A floor robot's brush unit rocks on two plastic stubs, 4.9 mm across, each lying in a half-round groove of the chassis; this part closes the groove from above. From the stub's axis, the chassis's seat is level with the axis and 3.2 mm wide along it, widening to 7.8 mm discs 7 mm before and behind the axis. There 2.2 mm screws, 6.5 long, come up from below through 1.5 mm of floor. The stub rocks from 2 degrees down to 7 up. When a parcel is dropped, the brush unit, about 0.2 kg, may pull each stub upward with 60 N. Two per robot make 120,000 a year.

With screws coming from below, the part only needs two blind bosses and a bridge between them. It is a simple two-plate moulding, and ABS is enough for slow rocking through 9 degrees.

The bosses are 5.2 mm across, joined by a bar 3.2 mm wide. A half bore of 5.1 mm leaves the stub 0.2 mm of play. Height is set by the drop. The part is 7.5 mm high, which leaves 4.95 mm above the bore. As a beam over the 14 mm between screws, 60 N makes 60 x 14 / 4 = 210 N mm, and the section is 3.2 x 4.95² / 6 = 13 mm³, so the stress is 16 MPa. ABS yields at about 40.

The pilot holes are 6.2 mm deep and the screws enter 5 mm, so they can't bottom out before the clamp is tight.

The model, in OpenSCAD:

```openscad
// Deck clamp, z up. The stub's axis runs along x at y = 31, z = 17, and the clamp's underside lies level with it.

$fn = 96;
eps = 0.01;

DRAFT = 0.6;

DECK_PIVOT = [31, 17];
DECK_STUB_D = 5;
CLAMP_TOP_Z = 24.5;
CLAMP_SCREWS = [for (way = [1, -1]) [0, DECK_PIVOT[0] + way * 7]];
SMALL = [1.75, 2.5, 5];

// How far a drafted wall leans over that height.
function slant(height, draft = DRAFT) = height * tan(draft);

// A drafted rib from a to b, which lie along y.
module bar(a, b, width, start, end) {
    foot = width / 2;
    top = foot - slant(end - start);
    translate([a[0], (a[1] + b[1]) / 2, start])
        rotate([90, 0, 0])
            linear_extrude(height = abs(b[1] - a[1]), center = true)
                polygon([[-foot, 0], [foot, 0], [top, end - start], [-top, end - start]]);
}

// Drafted round bosses.
module bosses(centres, d, start, end) {
    for (c = centres)
        translate([c[0], c[1], start])
            cylinder(h = end - start, r1 = d / 2, r2 = d / 2 - slant(end - start));
}

// Pilot holes with a lead-in, going up from the mouth.
module pilots(centres, mouth, bottom, screw) {
    r = screw[0] / 2;
    for (c = centres)
        translate([c[0], c[1], 0])
            rotate_extrude()
                polygon([
                    [0, mouth - eps],
                    [r + 0.3, mouth - eps],
                    [r + 0.3, mouth],
                    [r, mouth + 0.4],
                    [r - slant(bottom - mouth), bottom],
                    [0, bottom]
                ]);
}

y = DECK_PIVOT[0];
z = DECK_PIVOT[1];

difference() {
    union() {
        bosses(CLAMP_SCREWS, SMALL[2] + 0.2, z, CLAMP_TOP_Z);
        bar(CLAMP_SCREWS[0], CLAMP_SCREWS[1], 3.2, z, CLAMP_TOP_Z);
    }
    translate([0, y, z])
        rotate([0, 90, 0])
            cylinder(h = 8, d = DECK_STUB_D + 0.1, center = true);
    pilots(CLAMP_SCREWS, z, CLAMP_TOP_Z - 1.3, SMALL);
}
```
